Housing round a dispenser's valve block; it carries the spout arm. Datum: pump axis and top of the block's deck, z up, spout toward −x.

- Block: 27 mm threaded cup passes up through; two dogs on ±y, 6 wide, 1.4 high, tips at 16.5. The clamping nut, 32 across flats, seats at z 2.
- Valve body enters from −x; its flange has 5.7 mm end radii about z −7 and −19.
- Its retaining plate, 13.9 wide and 1.6 thick, drops in from above, outer face at x −30, and must be held there.
- Arm: ribs reach in to y ±8.95, outer faces at x −30.05; its deck rests at z 5.2, and its catches hook under something at z −22.6. Its open end, about 24.5 wide, bears on the housing at radius 27.5 from z −25.6 up.
- Vent plug on +x at z −7: 7.2 shank, 9.6 head seated at x 26.7.
- Cover: 48.8 disc, underside z 15.4; hooks with outer faces at y ±21.4, 8 wide, 2.2 thick, catch at z 0 with barbs 0.6 proud.
- A collar turns below z −30.
- Load: 30 N vertically at x −141. Steam at 121 °C. 20,000 a year.

The drum is a dry shell, so an autoclavable PP will do, injection moulded with 2 mm lower walls. A 2 mm deck sits between block and nut, and slots 6.3 mm wide over the dogs stop it turning.

Two T-shaped rails do double duty. Their inner lips overlap the retaining plate by about 1 mm a side, and their outer lips hold the arm's ribs. The spout load gives 30 × 111 = 3,330 N mm. Shared by two stems 24 mm high, that is about 13 MPa even at their 1.3 mm thin ends, which PP bears. Posts above the rails set the arm's height, and the rails' lower ends give its catches their ledge.

The mould parts at the lower edge, with 0.5° of draft. One slide forms the valve window and the underside of the rails; another forms the vent hole. Slots through the deck let the cover's hooks snap beneath it.

The part in build123d (millimetres):

```python
"""Drum. Its deck is keyed on the valve block and clamped there by the drum nut.

Origin on the pump's axis at the drum's lower edge, 29.5 below the top of the block's deck.
FLOOR_Z, DRUM_Z, DRUM_TOP and PORT_Z count from 54 below that deck.
"""

from math import radians, tan
from build123d import *

DRAFT = 0.5
SLOPE = tan(radians(DRAFT))
PLAY = 0.15  # a side, between mouldings
STANDING = (Align.CENTER, Align.CENTER, Align.MIN)
FLOOR_Z = 54
DRUM_Z = 24.5
DRUM_TOP = 70.5
PORT_Z = 47  # discharge port and vent
DECK_T = 2
CUP_D = 27
DOG_W = 6
DOG_R = 16.5
PORT_GAP = 12
VENT_D = 7
VENT_HEAD = 9.6
VENT_X = 26.7
DRUM_R, DRUM_WALL, PAD_R, MOUTH_R, LEDGE = 26.6, 2, 27.5, 24.6, 1.1
DRUM_H = DRUM_TOP - DRUM_Z
HOOK_Y, HOOK_W, HOOK_T, HOOK_BARB = 21.4, 8, 2.2, 0.6
RAIL_H, RAIL_X, RAIL_LIP, RAIL_STEM = 24, (30.2, 32.2), (5.9, 10.1), (7.1, 8.8)
CATCH_H = 3
VALVE_FLANGE_R = 5.7
ARM_LOW = -18.6
ARM_DECK = 14
ARM_WALL = 1.8
SPOUT_X = -141
ARM_ROWS = [(-20, 12.2, 19.5, 12.5, ARM_WALL), (-35, 12.2, 19, 12.5, ARM_WALL), (-50, 12.1, 17.4, 12, ARM_WALL),
            (-65, 11.2, 15, 11, ARM_WALL), (-80, 9.6, 12.1, 9.3, ARM_WALL), (-95, 8, 9.4, 7.7, ARM_WALL),
            (-110, 6.6, 7, 6.3, ARM_WALL), (-125, 5.6, 4.9, 5.2, 1.7), (SPOUT_X, 5.3, 3.5, 5, 2.1)]


def spin(*points, on=Plane.XZ, mode=Mode.ADD):
    """Revolves an (r, z) profile about the plane's upright axis; a third figure rounds that corner."""
    with BuildSketch(on) as profile:
        Polygon(*[p[:2] for p in points], align=None)
        for r, z, radius in (p for p in points if len(p) == 3):
            fillet(profile.vertices().sort_by_distance((r, z, 0))[0], radius)
    return revolve(profile.sketch, Axis(on.origin, on.y_dir), mode=mode)


def along_x(way, z=0):
    """The plane for a profile whose axis runs along +x or -x at height z."""
    return Plane((0, 0, z), x_dir=(0, 1, 0), z_dir=(0, 0, -way))


def drum_room():
    deck, r = FLOOR_Z - DRUM_Z, DRUM_R - DRUM_WALL
    with BuildPart() as room:
        spin((0, 0), (r, 0), (r - SLOPE * deck, deck, 1), (0, deck))
    return room.part


deck, port, pad = FLOOR_Z - DRUM_Z, PORT_Z - DRUM_Z, PORT_Z + ARM_LOW - DRUM_Z
top_r, ledge = DRUM_R - SLOPE * DRUM_H, DRUM_H - LEDGE
with BuildPart() as drum:
    with BuildSketch(Plane.YZ):  # the pad that the arm lies against
        with Locations((0, pad)):
            Trapezoid(2 * ARM_ROWS[0][1] + 0.6, ARM_DECK - ARM_LOW - 0.2, 90 - DRAFT, align=(Align.CENTER, Align.MIN))
        fillet(vertices().group_by(Axis.Y)[-1], 4)
    extrude(amount=-PAD_R - 1)
    Cone(PAD_R, PAD_R - SLOPE * DRUM_H, DRUM_H, align=STANDING, mode=Mode.INTERSECT)
    spin((0, 0), (DRUM_R, 0), (top_r, DRUM_H, 0.9), (0, DRUM_H))
    with BuildSketch(Plane.XY.offset(pad + CATCH_H)):
        Polygon((-25, RAIL_STEM[0]), (-25, RAIL_STEM[1]), (-RAIL_X[0], RAIL_STEM[1]), (-RAIL_X[0], RAIL_LIP[1]), (-RAIL_X[1], RAIL_LIP[1]),
                (-RAIL_X[1], RAIL_LIP[0]), (-RAIL_X[0], RAIL_LIP[0]), (-RAIL_X[0], RAIL_STEM[0]), align=None)
    mirror(extrude(amount=RAIL_H, taper=DRAFT), Plane.XZ)
    with BuildSketch(Plane.XY.offset(pad + CATCH_H + RAIL_H)):  # posts that the arm's deck rests on
        with Locations((-25, 0)), GridLocations(0, sum(RAIL_STEM), 1, 2):
            Rectangle(RAIL_X[0] - 25, 1.2, align=(Align.MAX, Align.CENTER))
    extrude(amount=ARM_DECK - ARM_WALL - ARM_LOW - CATCH_H - RAIL_H, taper=DRAFT)
    spin((0, 20), (VENT_HEAD / 2 + 0.4, 20), (VENT_HEAD / 2 + 0.3, VENT_X), (0, VENT_X), on=along_x(1, port))
    add(drum_room(), mode=Mode.SUBTRACT)
    spin((0, deck + DECK_T), (MOUTH_R - 1.2, deck + DECK_T, 0.8), (MOUTH_R - 1.1, ledge), (MOUTH_R, ledge), (MOUTH_R, DRUM_H),
         (0, DRUM_H), mode=Mode.SUBTRACT)
    Cylinder(CUP_D / 2 + PLAY, DRUM_H, align=STANDING, mode=Mode.SUBTRACT)
    with Locations((0, 0, deck)):
        Box(DOG_W + 2 * PLAY, 2 * (DOG_R + PLAY), DECK_T, align=STANDING, mode=Mode.SUBTRACT)
    with Locations((0, 0, deck)), GridLocations(0, 2 * HOOK_Y - HOOK_T - HOOK_BARB, 1, 2):  # for the cover ring's hooks
        Box(HOOK_W + 2 * PLAY, HOOK_T + HOOK_BARB + 0.1, DECK_T, align=STANDING, mode=Mode.SUBTRACT)
    with BuildSketch(Plane.YZ):  # window for the valve body
        with Locations((0, port - PORT_GAP / 2)):
            SlotCenterToCenter(PORT_GAP, 2 * (VALVE_FLANGE_R + PLAY), rotation=90)
    extrude(amount=-PAD_R - 1, mode=Mode.SUBTRACT)
    spin((0, 0), (VENT_D / 2 + 0.4, 0), (VENT_D / 2 + 0.4, VENT_X), (0, VENT_X), on=along_x(1, port), mode=Mode.SUBTRACT)

result = drum.part
```
